Behind the small loudspeaker of a talking toy there must be closed air, or the sound from its back cancels the front. This part closes that air and holds the speaker down.

Datum: the faces of two screw bosses, 15.5 mm either side of the speaker's axis, for 2 mm screws; heights count away from the speaker.
- Speaker: 20 mm across. The back of its rim lies at −0.6 mm, in a bore of 20.4 mm whose wall, 23.4 mm outside, also ends at −0.6. Its body behind the rim is at most 16.2 mm across and reaches +2.4.
- It must be pressed against a foam seal in front of it.
- Enclose at least 2 cm³ of air.
- Two leads come out, from terminals 6 mm below the axis.
- Wiring passes at +14 mm.
- 150,000 a year.

Air volume sets the depth. The cup is 12 high with a 1.2 wall and is 17.8 wide inside at its mouth. Less the speaker's own body, it encloses about 2.3 cm³ and stays 2 mm short of the wiring.

A spigot, 20.2 across and 0.6 long, bears on the speaker's rim. When the ears land on their bosses the rim is exactly down, so the bosses set the squeeze of the foam and the screws can't crush the speaker.

The ears are one strip, 37 long, 6 wide and 1.5 thick, with a disc of 23.4 round the cup that stiffens it.

A 2.6 hole in the end wall, 6 below the axis, lets the bare leads through before soldering; glue then seals it. ABS, injection moulded, suits the drafted cup, which leaves the mould in a straight pull.

The part in CadQuery (millimetres):

```python
"""Speaker cup. z = 0 is the face of the ears; the spigot bears on the speaker's rim."""

import cadquery as cq

DRAFT = 1
FLOOR = 1.5
CLEAR_D = 2.4
SEAT_D = 23.4
CUP_D, CUP_H, CUP_WALL, CUP_SPIGOT, CUP_EAR_X, CUP_EAR_W, CUP_HOLE, CUP_HOLE_DROP = 20.2, 12, 1.2, 0.6, 15.5, 6, 2.6, 6

cup = (
    cq.Workplane("XY")
    .slot2D(2 * CUP_EAR_X + CUP_EAR_W, CUP_EAR_W)
    .pushPoints([(-CUP_EAR_X, 0), (CUP_EAR_X, 0)])
    .circle(CLEAR_D / 2)
    .extrude(FLOOR)
    .union(cq.Workplane("XY").circle(SEAT_D / 2).extrude(FLOOR))
    .union(cq.Workplane("XY").circle(CUP_D / 2).extrude(-CUP_SPIGOT))
    .union(cq.Workplane("XY").circle(CUP_D / 2).extrude(CUP_H, taper=DRAFT))
    .edges(">Z")
    .fillet(1.8)
)

cavity = (
    cq.Workplane("XY", origin=(0, 0, -CUP_SPIGOT))
    .circle(CUP_D / 2 - CUP_WALL)
    .extrude(CUP_H + CUP_SPIGOT - CUP_WALL, taper=DRAFT)
)
cup = cup.cut(cavity).faces("|Z").faces(">Z[-2]").edges().fillet(0.6)

# the leads' bare ends go through before they are soldered; then it is sealed with glue
lead_hole = (
    cq.Workplane("XY", origin=(0, -CUP_HOLE_DROP, CUP_H))
    .circle(CUP_HOLE / 2)
    .extrude(-2 * CUP_WALL)
)

result = cup.cut(lead_hole)
```
